A scissor lift's lower fixed hinge needs a stand on each side of its chassis. Datum: the top face and centre line of an 80 mm wide steel cross beam.

- The hinge axis lies 60 mm above the beam, over its centre line.
- A flanged pivot pin is held here: seat 36 H7, 20 mm long. Its 60 mm flange lies on the outer face over a shim of 0 to 4 mm, which sets the end play, with three M6 screws on a 48 mm circle, one of them straight up.
- The lift's arm, 20 mm thick, swings on the pin 4 mm from the inner face.
- Load: up to 6 kN, mostly along the carrier, in the middle of the arm's thickness.
- The left and right seats must be in line with each other.
- 80 a year.

The stand carries a sideways push 60 mm above its beam, so what counts is its foot. I cut it from 20 mm S355 plate, which gives the pin its full seat, and weld it to the beam. At 70 mm wide the foot sees 6 kN x 60 mm / 16,300 mm³ = 22 MPa. The arm's middle lies 24 mm to the side of the stand's, which twists the foot and adds about 19 MPa of shear.

The top is a half-round of 35 mm radius about the axis. That leaves 8 mm of steel outside the M6 threads, and no corners.

Welding would pull two finished bores out of line. The laser therefore cuts the seat small, and both are reamed together afterwards. A 0.5 mm chamfer at each mouth leads the pin in.

The part in FreeCAD (millimetres):

```python
"""Foot block, drawn about the hinge axis, 60 mm above the beam's top face: X along the carrier, Y up, Z through the plate.
The heights in FOOT, BEAM_Z and BEAM_TOP are counted from the floor."""

import math

import FreeCAD as App
import Part
from FreeCAD import Vector


def polar(radius, angle, about=(0, 0)):
    return about[0] + radius * math.cos(math.radians(angle)), about[1] + radius * math.sin(math.radians(angle))


THICK = 20
BEAM_H = 40
BEAM_Z = 60
BEAM_TOP = BEAM_Z + BEAM_H / 2
PIN_SEAT = 36
PIN_CIRCLE = 24
LEAD_IN = 0.5
FOOT = (-750, 140)
EYE_R = 35


def holes(d, spots):
    return [Part.makeCylinder(d / 2, THICK + 2, Vector(x, y, -1)) for x, y in spots]


def pin_screws(at=(0, 0), angle=0):
    return [polar(PIN_CIRCLE, angle + turn, at) for turn in (0, 120, 240)]


def pin_seat(at, angle=0):
    """The bore of a pivot pin, 36 H7, and the three M6 threads for its flange."""
    return holes(PIN_SEAT, [at]) + holes(6, pin_screws(at, angle))


def lead_ins(piece, *seats):
    """Chamfers the mouths of these bores in a thick plate."""
    mouths = [e for e in piece.Edges if isinstance(e.Curve, Part.Circle)
              and round(2 * e.Curve.Radius, 1) in seats and round(e.Curve.Center.z, 1) in (0, THICK)]
    return piece.makeChamfer(LEAD_IN, mouths)


bottom = BEAM_TOP - FOOT[1]
eye = Part.Arc(Vector(EYE_R, 0, 0), Vector(0, EYE_R, 0), Vector(-EYE_R, 0, 0)).toShape()
sides = Part.makePolygon([
    Vector(-EYE_R, 0, 0),
    Vector(-EYE_R, bottom, 0),
    Vector(EYE_R, bottom, 0),
    Vector(EYE_R, 0, 0),
])
foot = Part.Face(Part.Wire([eye] + sides.Edges)).extrude(Vector(0, 0, THICK))
foot = foot.cut(pin_seat((0, 0), 90))
foot = lead_ins(foot, PIN_SEAT)

result = foot
Part.show(result)
```
